- In a bus plug switch, takes 60 A from the spring clips on a duct bar to the fixed jaw of one pole; at most 2.5 A/mm².
- Datum: deck of a moulded base, on the axis of the passage for the clips. x toward the switch blade, y across, z up.
- Passage: 19.2 along x, 16 along y at the deck; going down, each side leans in by 1 degree.
- Clips: one on each side of this part, 16 wide, on 3 mm rivets at z -31 and -40.
- Base: M5 threads at x 0, y -14 and at x 35, y 0.
- Jaw: foot 16 mm long along x, centred at x 19, y 0, on two 3 mm rivets 7 apart along x. A pocket takes the rivet heads.
- Room on the deck: 21 to each side and to x 43. From x 31 to 41, arc chute legs stand 11 to each side. Above, 8 mm is free.
- Indoors, dry. 4,500 a year.

The current must climb out of the passage, step round its mouth and reach the jaw on the centre line. One piece of 2.5 mm copper does this without a joint. It is laser cut, bent once at 2.5 mm inside radius and silver plated.

- **Hanging leg, 16 mm wide.** It is as wide as the clips and has 0.8 mm free on each side at its lower end. Its weakest place is a rivet hole: 60 A / (12.8 x 2.5 mm) = 1.9 A/mm², within 2.5.
- **Side foot, 20 mm long.** The open passage lies below the bar, so the first screw sits 14 mm to the side, over solid moulding.
- **Step back to the middle.** The foot runs on along x, then widens across the centre line to carry the jaw and the second screw. Two screws 38 mm apart keep the bar from turning as the blade enters.
- **End, 18 mm wide.** It passes between the chute legs with 2 mm to spare on each side.

CAD program (FreeCAD, mm):

```python
"""Stab bar. The bar hangs in its passage; its step lies on the deck and carries the jaw"""

import math

import FreeCAD as App
import Part
from FreeCAD import Vector

COPPER = 2.5
KNEE = 2 * COPPER  # outside radius of a bend in copper
SMALL_RIVET = 3
RIVET_PLAY = 0.2
M5_HOLE = 5.5
LENGTH = 430
STAB_X = -172
CONTACT_W, STRAP_W, RIVET_PITCH = 16, 18, 7
TAB_W, TAB_SCREW = 20, 14  # side foot: its end and its screw, from the passage's axis
STAB_RIVETS, STAB_END = (-31, -40), -45
JAW_X = -153
STAB_SCREWS = [(STAB_X, -TAB_SCREW), (-137, 0)]


def span(x0, x1, y0, y1):
    """A rectangle of copper on the deck, by its edges."""
    return Part.makeBox(x1 - x0, y1 - y0, COPPER, Vector(x0, y0, 0))


def holes(d, places, axis=Vector(0, 0, 1), depth=LENGTH):
    """Round holes that reach both ways from their places."""
    return [Part.makeCylinder(d / 2, 2 * depth, Vector(*p) - axis * depth, axis) for p in places]


def bent_strip():
    """The hanging strip and its side foot, half of the width to each side of the YZ plane."""
    x = -CONTACT_W / 2
    front, back = COPPER / 2, -COPPER / 2
    cy, cz = front - KNEE, COPPER - KNEE  # centre of the bend
    c45 = math.cos(math.radians(45))

    a = Vector(x, back, STAB_END)
    b = Vector(x, front, STAB_END)
    c = Vector(x, front, cz)
    d = Vector(x, cy, COPPER)
    e = Vector(x, -TAB_W, COPPER)
    f = Vector(x, -TAB_W, 0)
    g = Vector(x, cy, 0)
    h = Vector(x, back, cz)
    outside = Vector(x, cy + KNEE * c45, cz + KNEE * c45)
    inside = Vector(x, cy + COPPER * c45, cz + COPPER * c45)

    profile = Part.Wire([
        Part.makeLine(a, b),
        Part.makeLine(b, c),
        Part.Arc(c, outside, d).toShape(),
        Part.makeLine(d, e),
        Part.makeLine(e, f),
        Part.makeLine(f, g),
        Part.Arc(g, inside, h).toShape(),
        Part.makeLine(h, a),
    ])
    return Part.Face(profile).extrude(Vector(CONTACT_W, 0, 0))


def rivet_pair(x, y=0):
    return [(x - RIVET_PITCH / 2, y), (x + RIVET_PITCH / 2, y)]


jaw = JAW_X - STAB_X
screws = [(x - STAB_X, y) for x, y in STAB_SCREWS]

bar = bent_strip().multiFuse([
    span(0, jaw + CONTACT_W / 2, -TAB_W, -KNEE),
    span(jaw - CONTACT_W / 2, screws[1][0] + 7, -STRAP_W / 2, STRAP_W / 2),
]).removeSplitter()
bar = bar.cut(
    holes(M5_HOLE, screws)
    + holes(SMALL_RIVET + RIVET_PLAY, rivet_pair(jaw))
    + holes(SMALL_RIVET + RIVET_PLAY, [(0, 0, z) for z in STAB_RIVETS], Vector(0, 1, 0))
)

result = bar.removeSplitter()
Part.show(result)
```
